- Holds the shoulder roll and elbow servos of a small robot's left arm. 50 a year.
- Datum: shoulder roll axis, which runs along y; x outward, y back, z up, in mm. The elbow's axis is parallel to it at z −45.
- Servos: case 22.8 × 12.2 × 23, shaft 6 from one end, tabs 4.7 beyond each end. Both have their base at y 14.2 and the shaft forward. The shoulder's motor end points down, the elbow's up.
- The shoulder's and the forearm's forks have inner faces at y −17.6 and 19.2. Their rear cheeks turn on M2 screws with 3 mm shoulders, in line with the shafts.
- The shoulder's web is at x −16.4; the forearm's body starts 16.5 from the elbow's axis.
- Leads leave each case at its shaft's end, 3 from the base, and must run to the robot's back.
- Load: 20 g at 104 from the datum; 0.21 N m at stall.

Two servos end to end nearly fill the 45 mm between the axes: their inner tabs are 2 mm apart. The arm is therefore little more than a case round them, 13.8 mm wide, 36 mm deep and 66.5 mm long, with 0.4 mm to each fork cheek.

Both servos drop in from the inner side, where they end flush, and a 1.4 mm wall covers them outside. That gives a flat outer face to print on, in PLA, with the pockets upward. Only the roofs of the screws' bores and of the way between them need supports.

The space between the servos gives access to their inner tab screws and lets both leads out on the inner side, toward the back. Past the elbow the arm stops after 10.2 mm, and its corners turn clear of the forearm. The end is open there behind the tab, for a screwdriver beside the lead. Brass inserts behind the servos take the pivot screws.

CAD program (CadQuery, mm):

```python
"""Left upper arm."""

import cadquery as cq

SERVO_NEAR, SERVO_FAR, SERVO_WIDE = -6, 16.8, 12.2
SERVO_TOP = 23
BOSS_TOP = 28.5
TAB_UNDER, TAB_TOP, TAB_OUT, TAB_HOLE_OUT = 18.5, 21, 4.7, 2.35
TAB_HOLES = (SERVO_NEAR - TAB_HOLE_OUT, SERVO_FAR + TAB_HOLE_OUT)
SPLINE_D = 4.8
LEAD_Z = 3  # the lead leaves the case at the shaft's end, this far above its base
HUB_D = 7
FIT, GAP, LEAD_IN = 0.2, 0.4, 0.5  # a side in a pocket; between links that turn; chamfer at a mouth
PILOT_D = 1.6
ACCESS_D = 4.2
ACCESS_SLOT = 3
BOSS_ROOM = 0.3
END_WALL = 5.3  # past the end of a servo's case
LEAD_WAY, LEAD_BAY, LEAD_GROOVE, LEAD_SIDE = 4.4, 3.9, 1.7, 4.4  # a lead turns in a bay, and runs back in a groove beside the pivot
BASE_WALL = 2
PIVOT_PAD = 4
PIVOT_WALL, CARRIER_TOP = 4.6, 31.4
SHOULDER_D = 3
SHOULDER_SUNK = 1
INSERT_D = 3
BASE_Y = 14.2  # a servo's base from its link's middle: shaft forward
CARRIER_Y = (BASE_Y - CARRIER_TOP, BASE_Y + PIVOT_WALL)
UPPER_ARM = 45
BOSS_R = 3
ARM_IN, ARM_OUT, ARM_EDGE, ARM_SLIT, ELBOW_END = -SERVO_WIDE / 2, 7.7, 1, 2.4, 10.2
UP, DOWN, FORE, IN = (0, 0, 1), (0, 0, -1), (0, -1, 0), (-1, 0, 0)
SEATS = {
    "shoulder roll": cq.Plane((0, BASE_Y, 0), DOWN, FORE),
    "elbow": cq.Plane((0, BASE_Y, -UPPER_ARM), UP, FORE),
}
FIXINGS = {"shoulder roll": ("shaft", "base"), "elbow": ("base", "base")}


def block(xs, ys, zs):
    """A box between two values on each axis."""
    size = [abs(b - a) for a, b in (xs, ys, zs)]
    return cq.Workplane("XY").box(*size, centered=False).translate((min(xs), min(ys), min(zs)))


def rod(d, z0, z1, x=0):
    return cq.Workplane("XY", origin=(x, 0, min(z0, z1))).circle(d / 2).extrude(abs(z1 - z0))


def funnel(d, z):
    """The lead-in at the mouth of a hole that runs up from z along the z axis."""
    return cq.Solid.makeCone(d / 2 + LEAD_IN, d / 2, LEAD_IN, cq.Vector(0, 0, z), cq.Vector(0, 0, 1))


def mouth_way(joint):
    """1 if the pocket's mouth lies toward the servo's y, else -1."""
    return round(SEATS[joint].yDir.dot(cq.Vector(*IN)))


def servo_pocket(joint, mouth=SERVO_WIDE / 2, open_ends=(), reach=14):
    """Room for an MG90S (22.8 x 12.2 x 28.5) that drops in sideways with its lead, with its tab grooves and screw holes; at open_ends (0 by the shaft, 1 by the motor) the groove runs through the wall."""
    way = mouth_way(joint)
    ends, top = (SERVO_NEAR - FIT, SERVO_FAR + FIT), BOSS_TOP + BOSS_ROOM
    across = (-way * (SERVO_WIDE / 2 + FIT), way * reach)
    length, height = ends[1] - ends[0], SERVO_TOP + FIT
    lead_in = (
        cq.Workplane("XZ", origin=(sum(ends) / 2, way * (mouth - LEAD_IN), (SERVO_TOP - FIT) / 2))
        .rect(length, height)
        .workplane(offset=-way * LEAD_IN)
        .rect(length + 2 * LEAD_IN, height + 2 * LEAD_IN)
        .loft()
    )
    pocket = (
        block(ends, across, (-FIT, top))
        .union(lead_in)
        .union(rod(HUB_D + 2 * GAP, BOSS_TOP, CARRIER_TOP + FIT))
        .union(block((-SPLINE_D / 2 - BOSS_ROOM, SPLINE_D / 2 + BOSS_ROOM), (0, way * reach), (BOSS_TOP, CARRIER_TOP + FIT)))
    )
    for end, (x, out, fixing) in enumerate(zip(TAB_HOLES, (-1, 1), FIXINGS[joint])):
        base = fixing == "base"
        groove = (TAB_UNDER - BOSS_ROOM, TAB_TOP) if base else (TAB_UNDER, TAB_TOP + BOSS_ROOM)
        case_end = (SERVO_NEAR, SERVO_FAR)[end]
        room = BOSS_R if end in open_ends else BOSS_ROOM
        pocket = pocket.union(block((case_end, case_end + out * (TAB_OUT + room)), across, groove))
        # The screw head's bore opens into the pocket
        pocket = pocket.union(block((x, x - out * ACCESS_D), (-ACCESS_SLOT / 2, ACCESS_SLOT / 2), (-FIT, TAB_UNDER) if base else (TAB_TOP, top)))
        if base:
            pocket = pocket.union(rod(ACCESS_D, -PIVOT_WALL, TAB_UNDER, x)).union(rod(PILOT_D, TAB_TOP, TAB_TOP + 7, x))
        else:
            pocket = pocket.union(rod(ACCESS_D, TAB_TOP, CARRIER_TOP, x)).union(rod(PILOT_D, TAB_UNDER - 7, TAB_UNDER, x))
    pocket = (
        pocket.union(rod(INSERT_D, -PIVOT_WALL, 0))
        .union(rod(SHOULDER_D + FIT / 2, -PIVOT_WALL, SHOULDER_SUNK - PIVOT_WALL))
        .union(funnel(SHOULDER_D + FIT / 2, -PIVOT_WALL))
        .union(block((PIVOT_PAD, ends[1]), across, (BASE_WALL - PIVOT_WALL, 0)))
        # The lead's bay and groove
        .union(block((SERVO_NEAR - LEAD_BAY, SERVO_NEAR), (-way * LEAD_WAY / 2, way * reach), (-LEAD_GROOVE, LEAD_Z + LEAD_GROOVE)))
        .union(block((SERVO_NEAR, ends[1]), (way * (LEAD_SIDE - LEAD_WAY / 2 + GAP), way * reach), (-LEAD_GROOVE, 0)))
    )
    return cq.Workplane(obj=pocket.val().moved(cq.Location(SEATS[joint])))


def make_left_upper_arm():
    arm = (
        block((ARM_IN, ARM_OUT), CARRIER_Y, (-UPPER_ARM - ELBOW_END, END_WALL - SERVO_NEAR))
        .faces(">X")
        .edges("|Y")
        .chamfer(ARM_EDGE)
    )
    for joint in ("shoulder roll", "elbow"):
        arm = arm.cut(servo_pocket(joint, open_ends=(0,)))
    # Behind the elbow's outer tab the arm's end is open, so that a screwdriver from the back passes outside the lead's bend
    arm = arm.cut(block((ARM_IN, ACCESS_D / 2), (BASE_Y - TAB_UNDER, BASE_Y + LEAD_GROOVE), (-UPPER_ARM - ELBOW_END, SERVO_NEAR - UPPER_ARM)))
    arm = arm.cut(block((-ACCESS_D / 2, ACCESS_D / 2), (BASE_Y, CARRIER_Y[1]), (-UPPER_ARM - ELBOW_END, TAB_HOLES[0] - UPPER_ARM)))
    # Between the servos: the way to their inner tab screws, and out of the arm's inner side for both leads
    ys = (BASE_Y - TAB_TOP, CARRIER_Y[1])
    return (
        arm.cut(block((-LEAD_WAY / 2, LEAD_WAY / 2), ys, (SERVO_FAR - UPPER_ARM, -SERVO_FAR)))
        .cut(block((ARM_IN, 0), ys, ((-UPPER_ARM - ARM_SLIT) / 2, (-UPPER_ARM + ARM_SLIT) / 2)))
        .cut(block((ARM_IN, 0), (ys[0], CARRIER_Y[1] - BASE_WALL), (SERVO_FAR - UPPER_ARM, -SERVO_FAR)))
    )


result = make_left_upper_arm()
```
